- Joins a toy puppy's head to its trunk, lets the head turn 10° each way by hand, and passes the leads.
- Datum: neck axis; z = 0 on the trunk's outer face, +z to the head, −y to the throat.
- Trunk: two shells close round the neck. Their wall is 2.2 mm thick, lies between z = 0 and −2.55, and has a 53.4 mm hole. A recess of 29.8 mm radius spans 15° each side of −y.
- Collar: slides on from the trunk end before assembly; 57.1 mm bore, z = 0 to 9. It must not come off toward the head.
- Head: flat face at z = 16.5, with a 56.1 mm spigot 1.5 mm deep. Bosses for 2.6 × 8 mm tapping screws at (±14, −11); 12 mm lead hole at (0, −1).
- Loads: 90 N sideways at z = 15; 1 N·m twist.
- Indoors; 100,000 a year.

The trunk closes round the neck, so a groove can hold it without screws. The groove is 53 mm across and 3.4 mm long, between a 2.4 mm flange and the barrel. Flange and barrel share a 28.3 mm radius, which lets the collar pass over both. A step to 29.8 mm at z = 9.2 then stops it.

A lug 5° each side of −y fills the groove and leaves 10° of turn in the 15° recess. At 1 N·m it takes about 36 N on 1.6 × 2.9 mm, with the trunk's wall thickened as below, or 8 MPa.

The piece is an ABS moulding, a cup with 1.6 mm side walls, 2.1 mm inside the groove, that open toward the head. Two tubes carry the screws, whose heads sink from below onto 2 mm seats. The groove can't leave a straight-pull mould, so side slides form it.

The flange joint is the weak spot: with a 1.8 mm flange, 1.6 mm inside the groove and the trunk's 2.2 mm wall, by estimate it would hold about 72 N of the 90 N, and miss the sideways pull by 18 N. So the flange is 2.4 mm thick, and the wall inside the groove and the ledge from it to the barrel are 2.1 mm. The trunk's designer is asked to thicken the wall round the hole from 2.2 to 2.9 mm, inward to z = −3.25, and to carry the hole and its recess through it; the groove is drawn for that. Each gains at least 31%, so even if strength grows only in step with thickness, the joint holds about 72 × 1.31 = 94 N. The test at 90 N must confirm it. With the trunk's wall left at 2.2 mm, the joint would stay near 72 N, and the neck would have 0.85 mm of play.

CAD program (FreeCAD, mm):

```python
"""Neck."""

import math
import FreeCAD as App
import Part
from FreeCAD import Vector

WALL = 2.0
THIN = 1.6
DRAFT = 0.7
CLEAR = 2.9
WELL = 5.4
TUBE = 8.2
NECK_R, NECK_HIGH = 29.8, 16.5
NECK_FLANGE_R, NECK_JOURNAL_R, NECK_FLANGE = 28.3, 26.5, (-5.8, -3.4)  # the groove takes a trunk wall of 2.9
NECK_WALL = 2.1  # inside the groove, and the ledge from there to the barrel
NECK_LUG, NECK_WAY, NECK_SCREWS = 5, (0, -1, 12), ((-14, -11), (14, -11))  # half angle of the stop lug, wire way (x, y, bore)
COLLAR_HIGH = 9
SLOPE = math.tan(math.radians(DRAFT))


def post(d, root, tip, x, y):
    """A round post or hole along z, d across at its tip and drafted from its root."""
    r, high = d / 2, tip - root
    return Part.makeCone(r + SLOPE * high, r, high, Vector(x, y, root))


def turned(profile):
    """The solid that a profile of (radius, z) sweeps round z."""
    points = [Vector(r, 0, z) for r, z in profile]
    face = Part.Face(Part.makePolygon(points + points[:1]))
    return face.revolve(Vector(0, 0, 0), Vector(0, 0, 1), 360)


def wedge(radius, middle, half, z0, z1):
    """A sector about z, half degrees to each side of the direction middle."""
    sector = Part.makeCylinder(radius, z1 - z0, Vector(0, 0, z0), Vector(0, 0, 1), 2 * half)
    return sector.rotated(Vector(0, 0, 0), Vector(0, 0, 1), middle - half)


low, top = NECK_FLANGE
step_z, lean = COLLAR_HIGH + 0.2, 9 * SLOPE
neck = turned([(0, low), (NECK_FLANGE_R - 0.4, low), (NECK_FLANGE_R, low + 0.4), (NECK_FLANGE_R, top), (NECK_JOURNAL_R, top), (NECK_JOURNAL_R, 0), (NECK_FLANGE_R, 0),
               (NECK_FLANGE_R, step_z), (NECK_R, step_z), (NECK_R, NECK_HIGH), (NECK_R - THIN, NECK_HIGH), (NECK_R - THIN - lean, step_z + THIN),
               (NECK_FLANGE_R - THIN, step_z + THIN), (NECK_FLANGE_R - THIN - lean, NECK_WALL), (NECK_JOURNAL_R - NECK_WALL, NECK_WALL), (NECK_JOURNAL_R - NECK_WALL - lean, top), (0, top)])

# stop lug
inside = Part.makeBox(60, 60, 20, Vector(-30, 1 - NECK_JOURNAL_R, -10))
neck = neck.fuse(wedge(NECK_FLANGE_R, 270, NECK_LUG, top, 0).cut(inside))

for x, y in NECK_SCREWS:
    neck = neck.fuse(post(TUBE, top, NECK_HIGH, x, y))
    neck = neck.cut(Part.makeCylinder(CLEAR / 2, NECK_HIGH - low, Vector(x, y, low)))
    neck = neck.cut(post(WELL, low - 1, NECK_HIGH - WALL, x, y))

# wire way, flared at the low end
way_x, way_y, bore = NECK_WAY
way = turned([(0, low), (bore / 2 + 0.4, low), (bore / 2, low + 0.4), (bore / 2, top), (0, top)])
neck = neck.cut(way.translated(Vector(way_x, way_y, 0)))

result = neck
Part.show(result)
```
